- Two of these make the U-bend at the end of a trumpet's short slide, where the air turns back.
- Datum: the plane of the two socket mouths. The sockets are parallel, 20 mm between centres, with 12.6 mm bores, and free for at least 4.6 mm below the datum.
- The air bore on either side is 11.8 mm.
- Nothing stands in the way beyond the datum.
- A thumb push of 50 N on the slide is shared by its two legs, so 25 N crosses the bend from one leg to the other.
- Condensate stands in the bend; hands touch the outside.
- Two bends per instrument, so 16,000 pieces a year.

Sockets 20 mm apart set the bend at 10 mm radius, which is 0.8 of the 12.5 mm tube. That is tighter than an ordinary bender manages without wrinkles, so I press halves from 0.4 mm sheet, split in the plane of the U. The shape is symmetrical, so one tool makes both halves: the second is the first turned over. C260 brass takes the draw and brazes well, and lacquer keeps sweat off.

Each end has a straight of 4.5 mm, which fills the 4.6 mm of free socket to within 0.1 mm, so the bore has hardly a gap there. The bend starts right at the socket's mouth and adds no needless length.

The load gives 25 x 20 = 500 N mm. Over a section modulus of 44.6 mm³ that is 11 MPa, which leaves room for the local rise as the bend flattens.

The model, in CadQuery:

```python
"""Crook half."""

import cadquery as cq

slide_span = 20
crook_sheet = 0.4
tube_d = 12.5
lap = 4.5

bend_r = slide_span / 2
outer_r = tube_d / 2
inner_r = outer_r - crook_sheet

path = (
    cq.Workplane("XY")
    .moveTo(bend_r, -lap)
    .lineTo(bend_r, 0)
    .threePointArc((0, bend_r), (-bend_r, 0))
    .lineTo(-bend_r, -lap)
)

result = (
    cq.Workplane("XZ", origin=(bend_r, -lap, 0))
    .moveTo(outer_r, 0)
    .threePointArc((0, outer_r), (-outer_r, 0))
    .lineTo(-inner_r, 0)
    .threePointArc((0, inner_r), (inner_r, 0))
    .close()
    .sweep(path)
)
```
